Two hinged blades of a drone's propeller swing between a pair of plates; this is the lower one. Everything is measured from the motor's shaft.

The plate sits on a flat boss, 28 mm across. The shaft's head, 9.94 mm in diameter, stands 4 mm above that boss and must centre the plate. Four M3 screws pass through on a 20 mm circle, at 45° to the line of the blades. The blade pivots are at 21 mm either side. Each is an M4 bolt that comes down through the upper plate, 10 mm above, and must find its thread here. A sliding washer 16 mm across lies round each pivot and needs support.

At 5,670 rpm each blade pulls outward with 1.8 kN, shared by both plates. The hub is wet with spray. 12,000 a year.

Half of each blade's pull, 0.9 kN, comes into this plate through an M4 bolt. In 5 mm of 6061-T6 the bolt bears with 900 / (4 × 5) = 45 MPa. The plate is 19.6 mm wide at the pivot, so the net stress is 900 / (15.6 × 5) = 12 MPa. The thickness also gives the M4 thread seven turns, and it covers the shaft's head, which stops 1 mm short of the top.

The outline is 58 mm long and 28 mm wide in the middle, tapering to rounded ends that just support the 16 mm washers. A flat shape at 12,000 a year suits blanking. The holes decide balance and blade track, so they are drilled, reamed and tapped in a jig afterwards: 10 mm for the shaft's head, 3.2 mm for the screws. It is anodised against the spray.

The part in CadQuery (millimetres):

```python
"""Lower hub plate."""

import cadquery as cq

PILOT_D = 10
HUB_PCD = 20
BLADE_X = 21
HUB_LOWER_T = 5

HUB_PLAN = [
    (9, -14),
    (BLADE_X + 8, -7),
    (BLADE_X + 8, 7),
    (9, 14),
    (-9, 14),
    (-BLADE_X - 8, 7),
    (-BLADE_X - 8, -7),
    (-9, -14),
]
thickness = HUB_LOWER_T
pivot_d = 4

plate = (
    cq.Workplane("XY")
    .polyline(HUB_PLAN)
    .close()
    .extrude(thickness)
    .edges("|Z and (>X or <X)")
    .fillet(6)
    .edges("|Z and (>Y or <Y)")
    .fillet(8)
)

plate = (
    plate.faces(">Z")
    .workplane(origin=(0, 0, 0))
    .hole(PILOT_D)
    .polarArray(HUB_PCD / 2, 45, 360, 4)
    .hole(3.2)
    .pushPoints([(BLADE_X, 0), (-BLADE_X, 0)])
    .hole(pivot_d)
)

result = plate
```
